At the tail of a quadcopter, an 18 mm square satellite receiver has to lie face up under open sky, with its cable running forward into the body. The tray for it hangs between two side arms, 24.2 mm apart, and 2 mm tapping screws come in from each side and reach 6 mm into it; with the receiver level, one pair is 6.5 mm straight above the other. It gets rain and vibration, may scrape the ground in a tail-low landing, and 1,500 are needed a year.

TPU grips the receiver without clips and takes a scrape, and moulding gives pocket, ledges and screw holes in one shot. The pocket is 17.6 mm square, 0.4 mm under the receiver's size, with a chamfered mouth. The receiver lies 3.8 mm deep on ledges at front and rear, over a hollow for its cable.

The body fills the 24.2 mm between the arms. Two pilot holes a side, 1.6 mm wide and 6.5 mm deep, take the screws, and the second pair keeps the tray from swinging. A slot 9.4 mm wide lets the cable out forward and opens the floor behind a cross bar, so rain drains off.

Seen with the receiver level, the underside rises 32 degrees toward the rear. That keeps the tail end thin and high, and two skids 3 mm deep under it meet the ground before the floor does, which is 1.6 mm thick.

CAD program (CadQuery, mm):

```python
"""Receiver tray. About its lower screws. The receiver lies on a ledge, over a hollow for its cable."""

import math
import cadquery as cq

PLAY = 0.2  # small offset: gives the slot's walls their draft, and makes the hollow narrower than the pocket
SQUEEZE = 0.4  # across a TPU seat that grips
TAPPING_PILOT = 1.6
DRAFT = 0.6
AMPLE = 200  # a cut that runs right through
TRAY_SCREW_GAP = 6.5
TRAY_LEAN, TRAY_RAKE = 15, 17  # the receiver leans aft, to lie level in cruise; the underside rises to the tail
TRAY_W, TRAY_REAR, TRAY_SEAT, TRAY_HIGH, TRAY_KEEL = 24.2, 25.2, 14.2, 18, 2.8
TRAY_FRONT = [(3.3, TRAY_HIGH), (2.4, 13.8), (-3.6, 7.8), (-2.8, -7)]  # (y, z)
RECEIVER, TRAY_FLOOR, TRAY_WALL, TRAY_LEDGE = 18, 1.6, 2, 1.2
TRAY_SLOT_W, TRAY_BAR, PILOT_L = 9.4, (-1.2, 1.8), 6.5  # way for the cable and the rain, and the bar (y, z) that closes it
SKID_SECTION = [(11.7, 1), (4, 1), (8.8, -3), (11.5, -3)]  # (x, z) from the underside
SKID_PROFILE = [(12, 1), (23, -3), (25.5, -3), (26.5, 1)]  # (y, z) likewise


def rounded(width, length, radius):
    """A rectangle with rounded corners."""
    return cq.Sketch().rect(width, length).vertices().fillet(radius)


def facing_down(y, z):
    """A workplane at that height that looks down."""
    return cq.Workplane(cq.Plane(origin=(0, y, z), xDir=(1, 0, 0), normal=(0, 0, -1)))


def tray_keel(rise=0):
    """The tray's underside, as seen from its lower screws with the receiver level."""
    angle = math.radians(TRAY_LEAN + TRAY_RAKE)
    normal = cq.Vector(0, -math.sin(angle), math.cos(angle))
    return cq.Plane(origin=normal * (rise - TRAY_KEEL), xDir=(1, 0, 0), normal=normal)


def above(plane):
    """All that lies over a plane."""
    return cq.Workplane(plane).rect(2 * AMPLE, 2 * AMPLE).extrude(AMPLE)


def tray_skin():
    """The receiver tray before it is hollowed."""
    plan = facing_down(0, TRAY_HIGH).placeSketch(rounded(TRAY_W, 2 * TRAY_REAR, 1.5)).extrude(2 * TRAY_HIGH, taper=DRAFT)
    skids = (
        cq.Workplane("XZ")
        .polyline(SKID_SECTION)
        .close()
        .extrude(-2 * TRAY_REAR)
        .mirror("YZ", union=True)
        .intersect(cq.Workplane("YZ").polyline(SKID_PROFILE).close().extrude(TRAY_W, both=True))
    )
    return (
        cq.Workplane("YZ")
        .polyline([*TRAY_FRONT, (AMPLE, TRAY_FRONT[-1][1]), (AMPLE, TRAY_HIGH)])
        .close()
        .extrude(TRAY_W, both=True)
        .intersect(above(tray_keel()))
        .union(cq.Workplane(obj=skids.val().moved(cq.Location(tray_keel()))))
        .intersect(plan)
    )


pocket_y, grip, (bar_y, bar_z) = TRAY_REAR - TRAY_WALL - RECEIVER / 2, RECEIVER - SQUEEZE, TRAY_BAR
skin, drain_y = tray_skin(), pocket_y - grip / 2 + 2 * TRAY_LEDGE

hollow = (
    facing_down(pocket_y, TRAY_SEAT)
    .placeSketch(rounded(grip - PLAY, grip - 2 * TRAY_LEDGE, 1))
    .extrude(TRAY_SEAT, taper=1)
    .intersect(above(tray_keel(TRAY_FLOOR)))
)

side = [(-AMPLE, bar_z), (bar_y, bar_z), (bar_y + PLAY, -TRAY_SEAT), (drain_y - PLAY, -TRAY_SEAT), (drain_y + PLAY, TRAY_HIGH), (-AMPLE, TRAY_HIGH)]
low, high = TRAY_SLOT_W / 2 - PLAY, TRAY_SLOT_W / 2 + PLAY
across = [(low, -TRAY_SEAT), (high, TRAY_HIGH), (-high, TRAY_HIGH), (-low, -TRAY_SEAT)]
slot = (
    cq.Workplane("YZ")
    .polyline(side)
    .close()
    .extrude(TRAY_W, both=True)
    .intersect(cq.Workplane("XZ").polyline(across).close().extrude(TRAY_REAR, both=True))
)

pilots = (
    cq.Workplane("YZ", origin=(TRAY_W / 2, 0, 0))
    .pushPoints([(0, 0), (0, TRAY_SCREW_GAP)])
    .circle(TAPPING_PILOT / 2)
    .extrude(-PILOT_L)
    .mirror("YZ", union=True)
)

pocket = facing_down(pocket_y, TRAY_HIGH).placeSketch(rounded(grip, grip, 1)).extrude(TRAY_HIGH - TRAY_SEAT)
tray = skin.cut(pocket)
rim = tray.faces(">Z").val().innerWires()[0].Edges()
tray = tray.newObject(rim).chamfer(SQUEEZE)
tray = tray.cut(hollow).cut(slot).cut(pilots)

result = tray
```
